Between a robot's tool flange and its cup holder sits this part, 1,000 a year. The flange follows ISO 9409-1-50-4-M6: a recess Ø31.5 mm and 6.2 deep, four M6 threads on Ø50 at 45°, 9 mm deep, and a 6 mm dowel hole on the same circle at 0°. The cup holder is a hollow barrel bored Ø72, which slides on from the front and covers the first 16 mm ahead of the flange face. Three M3 countersunk screws come in through its wall, 10 mm ahead of that face, at 168°, 192° and 270° from the dowel. A filled cup of 0.5 kg hangs 276 mm ahead of the face; with the holder's own weight that makes about 2 N m. The cup must stay level, and drinks may splash the joint.

Everything here is round about one axis, so the part is turned from 6061 bar and then drilled. A pilot of Ø31.4, 5 mm long, centres it in the flange's recess without touching the floor.

The body is Ø71.9 and 16 mm long, 0.1 mm under the holder's bore. It fills the whole covered length to give the holder a long seat, but the bore alone doesn't keep the cup level: 0.1 mm of play over about 15 mm would let the holder tip by 0.4° and the cup sink by 1.8 mm. So the M3 screws take the moment. With the dowel on top, the pair at 168° and 192° draws the holder's underside against the body; 2 N m over the 10 mm from the flange face to these screws is 200 N, or 100 N each, which is little for an M3. A 1 mm chamfer guides the holder on.

The M6 heads sink into counterbores Ø11 and 7 mm deep, so nothing stands in the holder's way. The 9 mm left under them lets a 16 mm screw enter the flange by 7 mm. The dowel hole is 5.98 mm, a press fit; the dowel sets the angle that keeps the cup level. The radial M3 threads are 6 mm deep.

The model, in OpenSCAD:

```openscad
// Tool adapter.

$fn = 96;
eps = 0.01;

FIT = 0.1;
LEAD_IN = 0.5;
ISO_RECESS = 31.5;
ISO_PCD = 50;
ADAPTER_D = 72;
ADAPTER_T = 16;
ADAPTER_BORE = 22;
ADAPTER_CBORE = 7;
ADAPTER_DOWEL = 5.98;
TOOL_SCREW_Z = 10;
TOOL_SCREW_ANGLES = [168, 192, 270];
M3_PITCH = 0.5;
M6_CLEARANCE = 6.6;
M6_HEAD = 11;
SEAM_TAP = [6, 7.5];  // thread depth, drill depth

function spaced(count, half_step = false) =
    [for (k = [0 : count - 1]) 360 / count * (k + (half_step ? 0.5 : 0))];

// Places on a bolt circle, looking along +z.
module ring(pcd, angles, z = 0) {
    for (a = angles)
        rotate([0, 0, a]) translate([pcd / 2, 0, z]) children();
}

// Places round a barrel, looking outward.
module radial(r, angles, z = 0) {
    for (a = angles)
        rotate([0, 0, a]) translate([r, 0, z]) rotate([0, 90, 0]) children();
}

// Blind tapped hole that goes in against z.
module tapped_hole(d, pitch, thread, drill) {
    core = (d - pitch) / 2;
    rotate_extrude()
        polygon([
            [0, 1], [d / 2, 1], [d / 2, -thread], [core, -thread],
            [core, -drill], [0, -drill - core * tan(31)]
        ]);
}

module plain_hole(d, depth) {
    translate([0, 0, -depth]) cylinder(d = d, h = depth + eps);
}

pilot = (ISO_RECESS - FIT) / 2;
r = (ADAPTER_D - FIT) / 2;
rim_chamfer = 1;

// mates with ISO 9409-1-50-4-M6
difference() {
    rotate_extrude($fn = 192)
        polygon([
            [ADAPTER_BORE / 2, -5],
            [pilot - LEAD_IN, -5], [pilot, -5 + LEAD_IN],
            [pilot, 0], [r, 0],
            [r, ADAPTER_T - rim_chamfer], [r - rim_chamfer, ADAPTER_T],
            [ADAPTER_BORE / 2, ADAPTER_T]
        ]);

    ring(ISO_PCD, spaced(4, true), ADAPTER_T) {
        plain_hole(M6_CLEARANCE, ADAPTER_T + eps);
        plain_hole(M6_HEAD, ADAPTER_CBORE);
    }
    ring(ISO_PCD, [0], ADAPTER_T) plain_hole(ADAPTER_DOWEL, ADAPTER_T + eps);
    radial(r, TOOL_SCREW_ANGLES, TOOL_SCREW_Z)
        tapped_hole(3, M3_PITCH, SEAM_TAP[0], SEAM_TAP[1]);
}
```
